This shaft turns the belt of a small conveyor on a sea-going craft. Positions are along its axis, from the middle of the belt; minus is starboard.

- Three sprockets, bore 14.3, centred at −75, 0 and 75. Each hub takes a 4 mm cross pin 12 mm to the plus side of its centre.
- Two ball bearings, 12 × 28 × 8, between 195 and 203 on either side.
- One ball bearing, 10 × 22 × 6, from −253 to −247.
- A bevel wheel, bore 10, outboard of that bearing, with a 4 mm cross pin at −257.5. Its teeth have a pressure angle of 25°, a pitch angle of 63.4° and a mean pitch radius of 19.4, at −265.3.
- A cover closes the starboard end at −301.
- The starboard bearings and the wheel go on from that end.
- Peak torque 6 N m at the wheel, rated torque 3 N m; 30 rpm.
- Salt spray. One a year.

Salt spray and pressed bearings call for 316 stainless. Bright 14 mm bar fits the sprockets as bought, so only the ends are turned. The shaft runs from −268 to 206, 474 mm long.

The shoulders at ±195 locate the two larger bearings. To starboard the 12 mm seat is only 8 mm long; beyond it the shaft drops to 11.8, so the bearing slides freely until its last 8 mm. In the same way the wheel's seat is 9.97, and the small bearing passes over it to a 10 mm seat 6 mm long.

The weakest section is the wheel's pin hole: 4 mm through 9.97. Its torsional modulus is about 195 − 66 = 129 mm³, so 6,000 / 129 = 47 MPa. The teeth bend it too. Their push of 6,000 / 19.4 = 309 N across the shaft, 7.8 mm outboard of the hole, makes 2,410 N mm. Their thrust of 129 N at 19.4 mm, less 64 N inward at 7.8 mm, makes 2,000 N mm square to that. Together that is 3,130 N mm on 97 − 66 = 31 mm³, or 101 MPa. With the torsion it comes to √(101² + 3 × 47²) = 130 MPa, against a yield of about 205 MPa for 316: it stands the peak without yielding, by a factor of 1.6. But the shaft turns, so the bending reverses at every turn, and the hole's edge about doubles it. At the rated 3 N m that makes 2 × 101 / 2 = 101 MPa, against a fatigue limit of about 200 MPa for turned 316 in air: a factor of 2. Salt spray lowers that limit, and at 6 N m nothing is left of it, so 6 N m is for short peaks only, and the hole is the place to look for cracks whenever the wheel is off. All four cross holes are drilled after turning, in one plane.

The part in build123d (millimetres):

```python
"""Drive shaft."""

from build123d import *

Y = Vector(0, 1, 0)
Z = Vector(0, 0, 1)
UP = (Align.CENTER, Align.CENTER, Align.MIN)
CUT = Mode.SUBTRACT
RAIL = 20
HALF = RAIL / 2
LEAD_IN = 0.5
SIDE_Y = 205
INNER_Y = SIDE_Y - HALF
WHEEL_YS = (-75, 0, 75)
HUB_PIN_AT = 12
WHEEL_PIN = 4
SHAFT, JOURNAL, SHAFT_END = 14, 12, 206
BEARINGS = {6001: (12, 28, 8, 17.1), 608: (8, 22, 7, 12.5), 6900: (10, 22, 6, 13.8), 6704: (20, 27, 4, 22.4)}  # bore, outside, width, inner ring; all rubber-sealed (2RS)
GEAR_Y = -275
BEVEL_PIN_Y = 17.5
BEVEL_BEARING_Y = 22
BEVEL_SHAFT_Y = 7
JOURNAL_RELIEF, WHEEL_SEAT = 11.8, 9.97  # each starboard bearing is pressed over its own width only


def toward(at, way, across=None):
    """A place at a point, with its z along way."""
    return Plane(at, x_dir=across, z_dir=way).location


def boss(d, at, way, length, mode=Mode.ADD):
    with Locations(toward(at, way)):
        Cylinder(d / 2, length, align=UP, mode=mode)


def bore(d, at, way, depth):
    boss(d, at, way, depth, CUT)


def shaft_pins(driven):
    """Cross holes: place along the shaft and diameter."""
    return [(y + HUB_PIN_AT, WHEEL_PIN) for y in WHEEL_YS] + [(GEAR_Y + BEVEL_PIN_Y, WHEEL_PIN)] * driven


def gear_end():
    """The drive shaft's steps from its starboard end inward: diameter, and the place where it ends."""
    seat, small = GEAR_Y + BEVEL_BEARING_Y, BEARINGS[6900]
    return [(WHEEL_SEAT, seat), (small[0], seat + small[2]), (JOURNAL_RELIEF, -INNER_Y - BEARINGS[6001][2]), (JOURNAL, -INNER_Y)]


start = GEAR_Y + BEVEL_SHAFT_Y
steps = [*gear_end(), (SHAFT, INNER_Y), (JOURNAL, SHAFT_END)]
pins = shaft_pins(True)

with BuildPart() as part:
    for d, end in steps:
        boss(d, Z * start, Z, end - start)
        start = end
    ends = part.edges().filter_by(GeomType.CIRCLE).sort_by(Axis.Z)
    chamfer([ends[0], ends[-1]], LEAD_IN)
    for z, d in pins:
        bore(d, (0, -SHAFT / 2, z), Y, SHAFT)

result = part.part
```
